Each of a robot's four lift screws turns in this part, which hangs in a 6 mm steel plate. The plate has a 44.4 mm bore and four M6 threads on a 58 mm circle. Heights count from its top face.

The screw runs in two angular contact bearings, 12 × 32 × 10 mm, set as far apart as the room allows. Between their inner rings stands a spacer 18 mm across, ground as long as the gap between the outer rings. Below, a belt pulley's shim begins 41 mm down. Above, a thrust collar rests on the upper bearing's inner ring at 8 mm, and the screw heads under the lift nut come down to 18 mm. The screw presses down with up to 1.9 kN. The belt pulls sideways with roughly 0.45 kN, 61 mm below the plate's top face. The bearings must stay in line. It runs indoors, a few seconds at a time, and 2,000 are wanted each year.

Alignment comes first, so the part is turned from 6061-T6 with its bearing seats on one axis, and needs no fit in the welded plate. A barrel of 44 mm drops into the bore, and a flange 72 mm across and 8 mm thick rests on top. Four 6.6 mm holes let it settle before the screws are tightened.

The housing is 49 mm long, all the height between shim and collar. With a bearing flush at each end, their middles stand 39 mm apart. The belt pulls 25 mm below the lower one, which therefore takes 0.45 × 64/39 = 0.74 kN.

Between the 32 mm seats the bore narrows to 27 mm. The upper bearing's outer ring presses on that shoulder: 1,900 N on 231 mm² is 8 MPa. The wall round the bearings is 6 mm thick. The seats are slightly tight and stay masked during anodising.

The part in build123d (millimetres):

```python
"""Screw housing. z counts from the floor under the robot; the steel plate's top face is at z = 109."""

import math
from build123d import *

GRIP = 0.02
FRAME_T = 6
TOP_Z = 103
TOP = TOP_Z + FRAME_T
HOUSING_Z, HOUSING_D, HOUSING_FLANGE, HOUSING_PCD = 68, 44, (72, 8), 58
UP = (0, 0, 1)


def turned(profile):
    """A solid of revolution about z, from (diameter, z) corners."""
    return Solid.revolve(Face(Wire.make_polygon([(d / 2, 0, z) for d, z in profile])), 360, Axis.Z)


def rod(d, start, way, length):
    return Solid.make_cylinder(d / 2, length, Plane(start, z_dir=way))


def circle_of(pcd, count, start=0, centre=(0, 0)):
    turns = [math.radians(start + 360 * k / count) for k in range(count)]
    return [(centre[0] + pcd / 2 * math.cos(t), centre[1] + pcd / 2 * math.sin(t)) for t in turns]


def holes(points, d, low, high):
    return [rod(d, (x, y, low), UP, high - low) for x, y in points]


CLEAR = {3: 3.4, 4: 4.5, 5: 5.5, 6: 6.6, 8: 9}
FLANGE_TOP, BEARING_H = TOP + HOUSING_FLANGE[1], 10
SPACER_Z = (HOUSING_Z + BEARING_H, FLANGE_TOP - BEARING_H)
HOUSING = [(33, HOUSING_Z), (HOUSING_D - 2, HOUSING_Z), (HOUSING_D, HOUSING_Z + 1), (HOUSING_D, TOP), (HOUSING_FLANGE[0], TOP), (HOUSING_FLANGE[0], FLANGE_TOP - 0.5), (HOUSING_FLANGE[0] - 1, FLANGE_TOP),
           (33, FLANGE_TOP), (32 - GRIP, FLANGE_TOP - 0.5), (32 - GRIP, SPACER_Z[1]), (27, SPACER_Z[1]), (27, SPACER_Z[0]), (32 - GRIP, SPACER_Z[0]), (32 - GRIP, HOUSING_Z + 0.5)]

with BuildPart() as housing:
    add(turned(HOUSING))
    add(holes(circle_of(HOUSING_PCD, 4, 45), CLEAR[6], TOP, FLANGE_TOP), mode=Mode.SUBTRACT)

result = housing.part
```
